Cables 21 mm thick as a bundle pass up the middle of a robot's first joint, and must be kept apart from the grease and the spinning input sleeve around them. Heights count from the base's seat for the reducer: below it is a 38 mm H7 bore, 25 mm deep; above it the reducer has a recess 51 mm wide and 3.2 mm deep, then a 37 mm passage up to 76 mm. A lip seal for a 35 mm shaft sits from 86 to 93 mm in the turret, which turns ±170° at up to 180°/s; the part stands still in the base, and 400 are needed a year.

The seal sets the outside at 35 mm, which leaves 1 mm all round inside the 37 mm passage. A 30 mm bore gives the 21 mm bundle room to twist and leaves a 2.5 mm wall.

The foot is a spigot 18 mm long and 0.06 mm over the 38 mm bore. Pressed in, it needs no screws and holds the free end central. A 50 mm flange, 3 mm thick, stops it on the seat and stays 0.2 mm below the top of the reducer's recess, so it cannot hold the reducer off its seat.

The tube ends at 98 mm, 5 mm past the seal, with a taper that leads the lip on. The lip rubs at only π × 0.035 × 0.5 = 0.055 m/s, so C45 will do without hardening. Turning alone won't do under the lip, as its spiral marks would carry grease past it: from 84 to 96 mm the tube is plunge-ground to 35 h11, Ra 0.2 to 0.8 µm. Both ends of the bore are chamfered for the cables. It is turned from hollow bar.

The part in CadQuery (millimetres):

```python
"""Cable tube 1, upright; z = 0 lies 50 above the base's seat for the reducer."""

import cadquery as cq

PRESS = 0.06  # on the diameter of a pressed spigot
CYCLOID_FRONT = {"S": 50, "L": 46, "U": 42}
MOTOR_SEAT = 50
TUBE_D, TUBE_BORE, TUBE_SPIGOT, TUBE_FLANGE = 35, 30, 38, 50


def cable_tube_profile(axis):
    """Pressed into the base; its free end runs in a lip seal."""
    face, end, spigot = -CYCLOID_FRONT[axis], MOTOR_SEAT - 2, (TUBE_SPIGOT + PRESS) / 2
    return [(TUBE_BORE / 2 + 1.5, face - 18), (spigot - 0.5, face - 18), (spigot, face - 16.5), (spigot, face), (TUBE_FLANGE / 2, face), (TUBE_FLANGE / 2, face + 3),
            (TUBE_D / 2, face + 3), (TUBE_D / 2, end - 2), (TUBE_D / 2 - 0.7, end), (TUBE_BORE / 2 + 1, end), (TUBE_BORE / 2, end - 2), (TUBE_BORE / 2, face - 16)]


axis = "S"
profile = cable_tube_profile(axis)

result = cq.Workplane("XZ").polyline(profile).close().revolve(360, (0, 0, 0), (0, 1, 0))
```
